A spraying drone stands on four legs that join its hub to two skids. Please settle the leg itself.

It leans 20 degrees from vertical. Measured along it from the skid's axis, a socket under the hub holds it from 369 up to a stop at 415. The skid is a 20 mm tube, and the leg should reach down to its surface. The socket, the clamp at the skid and a tank bracket halfway up all close round it with 20 mm bores, and they grip by friction at any angle of the leg.

In a hard landing the ground pushes up with 130 N at the foot. Assume that the skid slides freely and that the bracket gives no help. Fertiliser and wet grass are daily company. We need 800 a year, as light and cheap as the load allows.

With a freely sliding skid the leg is a cantilever from the socket's mouth. The lever is 369 x sin 20 = 126 mm, so 130 N gives 16.4 N m.

A 20 mm tube with a 1 mm wall has a section modulus of 270 mm³, which makes 61 MPa. 6061-T6 yields near 276 MPa, so this wall has a margin of more than four for rougher landings. A thicker wall would add weight for no need, and a thinner one would dent sooner under the collars.

The length is 415 - 10 = 405 mm, from the socket's stop to the skid's surface. An upward push can then go straight from skid to leg to stop, and does not rely on the collars' friction.

The collars grip plain tube, so the leg has no holes. It is sawn square from stock and anodised against fertiliser.

CAD program (CadQuery, mm):

```python
"""Leg. Z runs up along it from its lower end, which lies 10 from the skid's axis."""

import math
import cadquery as cq

ARM_Z = 440  # arm axes above the floor
PLATE_T, PLATE_GAP = 2, 48  # the plates and the room between them
LEG_LEAN = 20
LEG_D, LEG_WALL = 20, 1
CUSHION_D = 33
LEG_STOP = 8
PLATE_Z = PLATE_GAP / 2
SKID_Z = CUSHION_D / 2


def up_leg(z):
    """How far up a leg, from the skid's axis, the height z lies."""
    return (z - SKID_Z) / math.cos(math.radians(LEG_LEAN))


LEG_TOP_Z = ARM_Z - PLATE_Z - PLATE_T
LEG_L = round(up_leg(LEG_TOP_Z) - LEG_STOP - LEG_D / 2 - 0.5)

result = (
    cq.Workplane("XY")
    .circle(LEG_D / 2)
    .circle(LEG_D / 2 - LEG_WALL)
    .extrude(LEG_L)
)
```
